Your part hangs a robot's upper body on its waist joint. The joint is a cross, which is the datum: x left, y back, z up.

Along x the cross measures 36 mm over its washers. It turns on 10 mm pins in needle bushes 14 across and 12 long overall, with closed ends that may stand 2 mm proud.

The torso's back plate presents a flat face at y = 42 with four 9 mm holes at x = ±19, z = 52 and 69.

A 9 mm cable passes upward at x = 0, y = 12. It twists and slides, and runs in two plain liners, 16 across and 12 long. A light cover needs M3 threads facing forward at y = −14, x = ±6, z = 52.

The drives push and pull the torso against the cross. At peak, bowed 30° forward, their pull makes with its weight 8.3 kN upward on your part, shared by both sides. The torso pitches from −10 to 30° and rolls 15° each way. Build rate: 50 a year.

The load arrives at the cross and leaves 42 mm further back, so the piece needs a stiff block with two short lugs. I mill it from 7075-T6.

The lugs are 11.8 thick and stand 36.4 apart, for 0.4 of end play. Each carries 4.15 kN, which is 4,150 / (14 × 10) = 30 MPa on the bush's seat.

The block is 60 wide and 33 high, from z = 44 to 77. The 8.3 kN tips it against the plate with 8.3 × 42 = 349 N m. About the block's edge, the two farther screws take 349,000 / (2 × (25² + 8²) / 25) = 6.3 kN each. Hence M8, threaded 16 deep.

A 16 mm bore right through takes a liner at each end and passes more than 10 mm clear of the M8 holes. The roots of the lugs have a 7 mm radius on the inside and 9 at the back.

CAD program (FreeCAD, mm):

```python
"""Waist fork. The torso's half of the waist joint, from the cross"""

import math
import FreeCAD as App
import Part
from FreeCAD import Vector


def both(*spots):
    """The spots and their mirror images in the first coordinate."""
    return [(way * u, v) for u, v in spots for way in (1, -1)]


M = {3: 0.5, 8: 1.25}  # thread pitches
LEAD = 0.5  # lead-in chamfer of bores and spigots

X, Y, Z = Vector(1, 0, 0), Vector(0, 1, 0), Vector(0, 0, 1)
NEEDLE_SEAT = 13.97
CROSS_ARM = 17
THRUST = (10.2, 16, 1)
CROSS_END_PLAY = 0.4  # of a cross and its two washers between a pair of lugs
LUG_X = (CROSS_ARM + THRUST[2] + CROSS_END_PLAY / 2, 30)
FORK_R = 11
NEEDLE = (10.03, 14, 10)
PIVOT_D = 10
LINER = (14, 16, 12)
FORK_BLOCK_Z = (44, 77)
TRUNK_Y = 12
FORK_SCREWS = both((19, 52), (19, 69))
UNDERSIDE_MOUNTS = [Vector(way * 6, -14, 52) for way in (1, -1)]  # from the waist


def hole(mouth, inward, d, depth):
    """A round hole from its mouth inward."""
    return Part.makeCylinder(d / 2, depth, mouth, inward)


def tapped(mouth, inward, size, depth):
    """Blind thread, drilled three pitches deeper."""
    return [hole(mouth, inward, size, depth),
            hole(mouth, inward, round(size - M[size], 1), depth + 3 * M[size])]


def lead_in(mouth, inward, d):
    return Part.makeCone(d / 2 + LEAD, d / 2 - LEAD, 2 * LEAD, mouth, inward)


def side(y, z):
    """A point of the side view, on the outside of one lug."""
    return Vector(-LUG_X[1], y, z)


def line(start, end):
    return Part.LineSegment(start, end).toShape()


def round_corner(centre, r, start, end):
    """The short arc between two points around a centre."""
    middle = centre + ((start - centre) + (end - centre)).normalize() * r
    return Part.Arc(start, middle, end).toShape()


def needle_seats():
    """Seats of the two needle bushes in which a cross turns, each with a shoulder that also backs a thrust washer."""
    tools = []
    for way in (1, -1):
        mouth, inward = X * (way * LUG_X[1]), X * -way
        tools += [hole(mouth, inward, NEEDLE_SEAT, NEEDLE[2] + LEAD),
                  hole(mouth, inward, PIVOT_D + 1, LUG_X[1] - LUG_X[0] + 1),
                  lead_in(mouth, inward, NEEDLE_SEAT)]
    return tools


low, high = FORK_BLOCK_Z
back = -26 + 68  # output face of the waist drive, and its length

# Front edge of the stem, from the disc up to the block
blend, corner_r = 6, 9
axis, foot, corner = side(0, 0), side(FORK_R, 0), side(FORK_R + 5, low)
slope = (corner - foot).normalize()
outward = slope.cross(X)

# rounded for the cutter where disc and stem meet
reach = FORK_R * outward.y + blend
rise = math.sqrt((FORK_R + blend) ** 2 - reach ** 2)
offset = outward * reach + slope * rise
blend_centre = axis + offset
blend_start = axis + offset * (FORK_R / (FORK_R + blend))
blend_end = blend_centre - outward * blend

# rounded corner under the block
corner_centre = corner + outward * corner_r - slope * (corner_r * (1 + outward.z) / slope.z)
corner_start = corner_centre - outward * corner_r
corner_end = corner_centre + Z * corner_r

edges = [
    Part.Arc(side(-FORK_R, 0), side(0, -FORK_R), blend_start).toShape(),
    round_corner(blend_centre, blend, blend_start, blend_end),
    line(blend_end, corner_start),
    round_corner(corner_centre, corner_r, corner_start, corner_end),
]
points = [corner_end, side(back, low), side(back, high), side(-14, high), side(-14, low), side(-FORK_R, 0)]
edges += [line(a, b) for a, b in zip(points, points[1:])]
fork = Part.Face(Part.Wire(edges)).extrude(X * (2 * LUG_X[1]))

# Room for the cross between the lugs
slot = Part.makeBox(2 * LUG_X[0], 200, low + 30, Vector(-LUG_X[0], -100, -30))
slot = slot.makeFillet(7, [e for e in slot.Edges
                           if e.BoundBox.YLength > 100 and abs(e.CenterOfMass.z - low) < 0.01])
fork = fork.cut(slot).removeSplitter()

tools = needle_seats()
trunk = Vector(0, TRUNK_Y, high)
tools.append(hole(trunk, -Z, LINER[1], high - low + 1))  # seat of the trunk's two liners
tools.append(lead_in(trunk, -Z, LINER[1]))
for x, z in FORK_SCREWS:
    tools += tapped(Vector(x, back, z), -Y, 8, 16)
for mount in UNDERSIDE_MOUNTS:
    tools += tapped(mount, Y, 3, 7)
for tool in tools:
    fork = fork.cut(tool)

result = fork.removeSplitter()
Part.show(result)
```
